Customers bolt their grippers to this plate at the end of a 5 kg robot arm, so its outer face must follow ISO 9409-1-31.5-4-M5: 40 mm pilot, 20 mm recess, four M5 on 31.5 mm and a 5 mm pin hole at 45° between them. Behind it sits a steel hub, 42 mm across, with a central recess 14 mm wide and 2.5 mm deep, and on a 32.5 mm circle M3 threads at 22.5°, 112.5°, 157.5° and opposite each, and a 3 mm dowel at 225°, all counted anticlockwise from one M5, as seen from the gripper. It takes up to 30 Nm of twist, should add as little length as possible, meets coolant mist, and is made 300 times a year.

The standard fixes the front, so the free choices are the thickness and the way the plate holds to the hub. It is 6 mm thick: 3.2 mm sinks the M3 heads just below the gripper's face, and 2.8 mm stays under them. The M5 threads run right through, so the gripper's screws may reach in 6 mm at most, and the arm's manual must say so: a longer one presses on the hub and pulls against the M3 screws.

A spigot 2 mm long centres it in the hub's 14 mm recess. The dowel sets its angle and backs up the screws' friction. If the dowel took all 30 Nm alone, it would see 30 / 0.01625 = 1.85 kN, or 261 MPa in shear.

The plate is turned from C45 and then drilled, tapped and reamed. Steel suits M5 threads that see many gripper changes, and the wall between an M5 hole and the nearest counterbore is only about 0.8 mm. It is tumbled to take off sharp edges, then blackened, which adds almost nothing to the 40 mm fit. Blackening alone doesn't keep rust off in coolant mist, so the plate is oiled after it, and wiped with oil again at each gripper change.

The part in CadQuery (millimetres):

```python
"""Tool flange. Its face is ISO 9409-1-31.5-4-M5."""

import math
import cadquery as cq

FLANGE_REACH = 113
PLAY = 0.04  # comes off the spigot's diameter
CLEAR = {3: 3.4, 4: 4.5, 5: 5.5, 6: 6.6, 8: 9, 10: 11}
WRIST_NOSE = 67
TOOL_PILOT = 40
TOOL_RECESS = 20
TOOL_PCD = 31.5
TOOL_PIN = 5
CSG_14_OUT = 34


def polar(r, angle):
    return r * math.cos(math.radians(angle)), r * math.sin(math.radians(angle))


FLANGE_HUB_T, TOOL_SPIGOT, TOOL_FIXING, TOOL_DOWEL = 6, 14, 32.5, 3
TOOL_T = FLANGE_REACH - WRIST_NOSE - CSG_14_OUT - FLANGE_HUB_T
TOOL_FIXINGS = [polar(TOOL_FIXING / 2, half + angle) for half in (0, 180) for angle in (22.5, 112.5, 157.5)]
TOOL_DOWEL_AT = polar(TOOL_FIXING / 2, 225)

spigot = (
    cq.Workplane("XY")
    .circle((TOOL_SPIGOT - PLAY) / 2)
    .extrude(-2)
    .faces("<Z").edges().chamfer(0.3)
)

flange = (
    cq.Workplane("XY")
    .circle((TOOL_PILOT - 0.02) / 2)
    .extrude(TOOL_T)
    .faces(">Z").workplane(origin=(0, 0, TOOL_T))
    .circle(TOOL_RECESS / 2)
    .cutBlind(-4)
    .faces("<Z or >Z").edges().chamfer(0.3)
    .union(spigot)
)

result = (
    flange
    .faces(">Z").workplane(origin=(0, 0, TOOL_T)).tag("face")
    .pushPoints(TOOL_FIXINGS).cboreHole(CLEAR[3], 6, 3.2)
    .workplaneFromTagged("face")
    .polarArray(TOOL_PCD / 2, 0, 360, 4).hole(5)
    .workplaneFromTagged("face")
    .pushPoints([polar(TOOL_PCD / 2, 45)]).hole(TOOL_PIN)
    .workplaneFromTagged("face")
    .pushPoints([TOOL_DOWEL_AT]).hole(TOOL_DOWEL)
)
```
